A suction cup hangs in a robot's holder by this part, which also passes the vacuum on.

Heights count from the face where it rests on the cup's neck. Above, the holder's T-slot takes a 31.8 mm square plate. The slot is 4.8 mm high, its ledges leave a 23 mm gap, and its flat roof has a central vacuum hole of up to 12 mm. A soft 18.5 × 3 mm O-ring seals against the roof while the plate lies on the ledges.

Below, the neck is 25 mm round with two flats 22 mm apart. With the part screwed tight, the flats must lie parallel to two of the plate's sides, so that the neck passes between the ledges. The neck has a G3/8 port: an 18.1 mm mouth narrowing over 1.5 mm to a 17 mm seat, then thread from 4 to 14.1 mm deep. A 14 × 1.5 mm O-ring seals in the seat.

The cup pulls with 587 N, or with 426 N sideways 67.5 mm below the datum. Air needs 8 mm clear. Mass: 20 g at most. Volume: 5,000 a year.

With about 5.4 cm³ of metal, steel would weigh over 40 g, so I use 6061-T6. The spigot is turned and threaded on the bar. The plate is then milled in a threaded bush that sets its edges in time with the thread. The neck's thread must be cut in time with its flats too: in the 23 mm gap they may stand 5° askew in all, which is only 0.02 mm along the thread.

The plate is 4.7 mm thick, 0.1 mm less than the slot. The groove is 2.3 mm deep, so the roof squeezes the ring 19% with the plate on the ledges. Groove floor and plate top are held to 0.03 mm each way. The groove's 19 mm inner wall stretches the ring, which holds it in place.

The 12 mm spigot engages 8 mm of thread, lead included. A 14.6 mm relief squeezes the small ring 18% in its seat, and a 1.5 mm collar keeps it below the lead-in. The bore is 9.5 mm. At the relief, 426 N on a 66 mm lever gives 112 MPa, about half of yield. The 2.4 mm under the groove has to be tested.

The part in FreeCAD (millimetres):

```python
"""Adapter."""

import FreeCAD as App
import Part
from FreeCAD import Vector

THREAD_D = 16.662
SEAT_H = 4
LEAD_H = 1.5
CHAMFER = 0.5
PLATE_W, PLATE_H, PLATE_CORNER = 31.8, 4.7, 1.5
BORE_D, SINK_D = 9.5, 12.5
GROOVE_ID, GROOVE_OD, GROOVE_LEAD = 19, 26, 0.3
GROOVE_DEPTH = 2.3
SPIGOT_L, SPIGOT_LEAD, RELIEF_D = 12, 1, 14.6
COLLAR_H = LEAD_H  # between plate and relief; it keeps the O-ring below the seat's lead-in


def half_section(*corners):
    """A face to revolve about z, through corners (r, z)."""
    points = [Vector(r, 0, z) for r, z in corners]
    return Part.Face(Part.makePolygon(points + points[:1]))


groove_z = PLATE_H - GROOVE_DEPTH
origin, axis = Vector(0, 0, 0), Vector(0, 0, 1)

# Plate
side = PLATE_W / 2
flat = side - PLATE_CORNER
outline = [Vector(x, y, 0) for x, y in (
    (side, -flat), (side, flat), (flat, side), (-flat, side),
    (-side, flat), (-side, -flat), (-flat, -side), (flat, -side))]
plate = Part.Face(Part.makePolygon(outline + outline[:1])).extrude(Vector(0, 0, PLATE_H))
rims = [e for e in plate.Edges if abs(e.Vertexes[0].Z - e.Vertexes[1].Z) < 1e-6]
plate = plate.makeChamfer(CHAMFER, rims)

# Spigot
spigot = half_section(
    (0, -SPIGOT_L), (THREAD_D / 2 - SPIGOT_LEAD, -SPIGOT_L), (THREAD_D / 2, SPIGOT_LEAD - SPIGOT_L),
    (THREAD_D / 2, -SEAT_H), (RELIEF_D / 2, -SEAT_H), (RELIEF_D / 2, -COLLAR_H),
    (THREAD_D / 2, -COLLAR_H), (THREAD_D / 2, 0), (0, 0)).revolve(origin, axis, 360)

# O-ring groove
groove = half_section(
    (GROOVE_ID / 2, groove_z), (GROOVE_OD / 2, groove_z), (GROOVE_OD / 2, PLATE_H),
    (GROOVE_ID / 2 - GROOVE_LEAD, PLATE_H), (GROOVE_ID / 2, PLATE_H - GROOVE_LEAD)).revolve(origin, axis, 360)

# Bore, with a 90 degree countersink on top and a chamfer at the spigot's end
bore = half_section(
    (0, -SPIGOT_L), (BORE_D / 2 + CHAMFER, -SPIGOT_L), (BORE_D / 2, CHAMFER - SPIGOT_L),
    (BORE_D / 2, PLATE_H - (SINK_D - BORE_D) / 2), (SINK_D / 2, PLATE_H),
    (0, PLATE_H)).revolve(origin, axis, 360)

adapter = plate.fuse(spigot).removeSplitter()
adapter = adapter.cut(groove).cut(bore)

result = adapter
Part.show(result)
```
